For a drone's cruise drive we need the link between motor, propeller and spinner.

Distances run forward from the front face of the motor's bell. The bell has a pilot of 7.98, 3 long, and four M3 threads on a 30 mm circle. The wooden propeller has an 8.06 bore and a hub 28 across; it has to sit from 12 to 24, where the spinner's slots are. An M8 lock nut with its washer, 10.8 together, holds it.

The spinner is 52 outside and 48.4 inside, and its rear edge is at 2. Its own M3 x 20 screw comes in along the axis from the front, with its head seated at 48.

Peak torque is 1.15 N m, thrust about 35 N, speed up to 8,000 rpm, so everything must run true. 150 a year.

At 8,000 rpm concentricity matters most, and every fit here is round, so the hub is turned from 6061 bar.

The rear disc has an 8.0 recess for the bell's pilot, which centres it with 0.02 of play. The recess is 3.5 deep, so the faces meet first. Four 3.4 holes take the bolts. At peak torque each bolt sees 1.15 / (4 x 0.015) = 19 N.

The disc is 4 mm thick in two steps: 52 across behind, flush with the spinner, and 48.32 in front, which centres the spinner's bore. A boss of 22 brings the propeller forward to 12 and leaves room for the bolt heads beside it.

From there an 8 mm stud runs to 36. Nut and washer end at 34.8, so the nut's locking ring is fully on the thread. The stud's end is tapped M3 for 10 mm, of which the spinner's screw uses 8.

The model, in FreeCAD:

```python
"""Propeller hub. Centred on the bell's pilot, and bolted to the bell.

z runs aft from the spinner's tip. The bell's front face is z = 53, so a distance forward from it is 53 - z.
"""

import math
import FreeCAD as App
import Part
from FreeCAD import Vector

LEAD_IN = 0.5
CLEAR = {2.5: 2.9, 3: 3.4, 4: 4.5, 5: 5.5}  # clearance holes of screws
MOTOR_PCD = 30
SPINNER_D = 52
SPINNER_L = 51
SPINNER_WALL = 1.5
PROP_X = 29
PROP_HUB_T = 12
HUB_STUD = 17
HUB_TAPPED = 27
HUB_BOSS = 22
HUB_STEP = 2
HUB_BACK = SPINNER_L + 2
BELL_PILOT_D = 8
BELL_PILOT_L = 3


def rod(start, end, d):
    start, end = Vector(*start), Vector(*end)
    return Part.makeCylinder(d / 2, (end - start).Length, start, end - start)


def circle_of_four(r, start=45):
    return [(r * math.cos(math.radians(start + 90 * k)), r * math.sin(math.radians(start + 90 * k))) for k in range(4)]


def turned(profile):
    """A piece turned about z through the points (r, z)."""
    points = [Vector(r, 0, z) for r, z in profile]
    face = Part.Face(Part.makePolygon(points + points[:1]))
    return Part.makeSolid(face.revolve(Vector(0, 0, 0), Vector(0, 0, 1), 360).Shells[0])


SPINNER_BORE = SPINNER_D - 2 * SPINNER_WALL - 0.6
HUB_SEAT = PROP_X + PROP_HUB_T


def hub_outline():
    step = SPINNER_L - HUB_STEP
    return [(3.2, HUB_STUD), (4, HUB_STUD + 0.8), (4, HUB_SEAT), (HUB_BOSS / 2, HUB_SEAT), (HUB_BOSS / 2, step), (SPINNER_BORE / 2 - 0.04, step),
            (SPINNER_BORE / 2 - 0.04, SPINNER_L), (SPINNER_D / 2, SPINNER_L), (SPINNER_D / 2, HUB_BACK)]


HUB_RECESS = HUB_BACK - BELL_PILOT_L - LEAD_IN

hub = turned([(0, HUB_TAPPED + 2), (1.25, HUB_TAPPED + 2), (1.25, HUB_TAPPED), (1.5, HUB_TAPPED), (1.5, HUB_STUD), *hub_outline(),
              (BELL_PILOT_D / 2 + LEAD_IN, HUB_BACK), (BELL_PILOT_D / 2, HUB_BACK - LEAD_IN), (BELL_PILOT_D / 2, HUB_RECESS), (0, HUB_RECESS)])
hub = hub.cut([rod((x, y, SPINNER_L - HUB_STEP), (x, y, HUB_BACK), CLEAR[3]) for x, y in circle_of_four(MOTOR_PCD / 2)])

result = hub
Part.show(result)
```
